- Splits two separate vacuum circuits of a glass lifter, each from one filter line to four pad hoses. Air must never cross between them.
- It stands on a tray and is screwed from below. Heights are from the tray.
- One side takes two G 1/8 hose fittings, one above the other, at 17.5 and 49.5.
- The opposite side takes eight M6 hose tails with 8 mm hexagons. Their hoses, 8 mm outside, go straight on through one slot in a frame tube, 52 wide and 25 high with round ends. Its centre is 23 above the tray and 2 mm to one side of the fittings' line.
- The tray has holes for two countersunk M4 x 12 screws, which reach 7.2 into the block. They are 32 apart, in a row along the tube and 30 from its face. The row's middle is 4 mm from the fittings' line, on the slot's side.
- Vacuum down to nearly 1 bar below atmosphere. At release the pump's exhaust is blown through the block to the pads. Damp air and dust.
- 300 blocks a year.

The filters are 32 apart in height, but all eight pad hoses must share a slot only 25 high. So the two galleries lie close together, at 17.5 and 28.5. The lower one meets its filter port directly. The upper port, at 49.5, is joined to its gallery by a drilled riser.

Four tails per gallery at a pitch of 11 leave room for the hexagons, 9.2 over their corners. The eight hoses then fill 41 x 19, inside the slot.

The block is sawn from 25.4 x 47.6 bar of 6061-T6, 60 high, and every passage is a straight drilled hole. The galleries, 6.8 across with 4.2 of metal between them, stop short of the far face, so each needs one M8 plug. The riser needs a third. The height of 60 lets that plug sit above the upper port without blocking it.

The model, in OpenSCAD:

```openscad
// Distributor. A gallery for each circuit: one port to its filter, four to its pads. A plugged riser joins the upper gallery to its filter's port.

$fn = 96;
eps = 0.01;

PITCH = [[3, 0.5], [4, 0.7], [5, 0.8], [6, 1], [8, 1.25], [10, 1.5], [12, 1.75], [16, 2]];
CORE = [[3, 2.5], [4, 3.3], [5, 4.2], [6, 5], [8, 6.8], [10, 8.5], [12, 10.2], [16, 14]];
pipe_d = 9.728;
pipe_core = 8.8;
pipe_len = 7;
tube_z0 = 42.5;
filter_y = 70;
filter_zs = [60, 92];
manifold_m = 4;
manifold_tap = 9;
port_tap = pipe_len + 2;
distributor_at = [-284, 66];
distributor = [25.4, 47.625, 60];
distributor_pitch = 11;
distributor_screw = 16;
distributor_m = 6;
distributor_plug = 8;
distributor_tap = 7;
DISTRIBUTOR_PORTS = [for (k = [0:3]) 2 + distributor_pitch * (k - 1.5)];
distributor_end = DISTRIBUTOR_PORTS[3] + 1;  // of its galleries
GALLERY_ZS = [filter_zs[0], filter_zs[0] + distributor_pitch];  // lower, upper; like filter_zs, measured from 42.5 (tube_z0) below the tray; close together, so that the pads' hoses share one slot

w = distributor[0];
long = distributor[1];
high = distributor[2];
gallery_r = lookup(distributor_plug, CORE) / 2;

// A flat-bottomed hole, down from the origin.
module hole(d, depth) {
    translate([0, 0, -depth])
        cylinder(d = d, h = depth + eps);
}

// A blind tapped hole; the tap drill goes two pitches deeper.
module tapped(m, depth) {
    hole(m, depth);
    hole(lookup(m, CORE), depth + 2 * lookup(m, PITCH));
}

module gallery(depth) {
    hole(distributor_plug, distributor_tap + 1);
    rotate_extrude()
        polygon([
            [0, -depth - 0.6 * gallery_r],  // the drill's point
            [gallery_r, -depth],
            [gallery_r, eps],
            [0, eps]
        ]);
}

module filter_port() {
    hole(pipe_d, port_tap);
    hole(pipe_core, w / 2);
}

module pad_port() {
    hole(distributor_m, distributor_tap);
    hole(lookup(distributor_m, CORE), w / 2);
}

difference() {
    translate([-w / 2, -long / 2, 0])
        cube(distributor);

    // riser
    translate([0, filter_y - distributor_at[1], high]) {
        hole(distributor_plug, distributor_tap + 1);
        hole(2 * gallery_r, tube_z0 + high - GALLERY_ZS[1]);
    }

    for (i = [0, 1]) {
        z = GALLERY_ZS[i] - tube_z0;
        port_level = filter_zs[i] - tube_z0;

        translate([0, -long / 2, z])
            rotate([90, 0, 0])
                gallery(long / 2 + distributor_end);

        translate([-w / 2, filter_y - distributor_at[1], port_level])
            rotate([0, -90, 0])
                filter_port();

        for (y = DISTRIBUTOR_PORTS)
            translate([w / 2, y, z])
                rotate([0, 90, 0])
                    pad_port();
    }

    for (s = [1, -1])
        translate([0, s * distributor_screw, 0])
            rotate([180, 0, 0])
                tapped(manifold_m, manifold_tap);
}
```
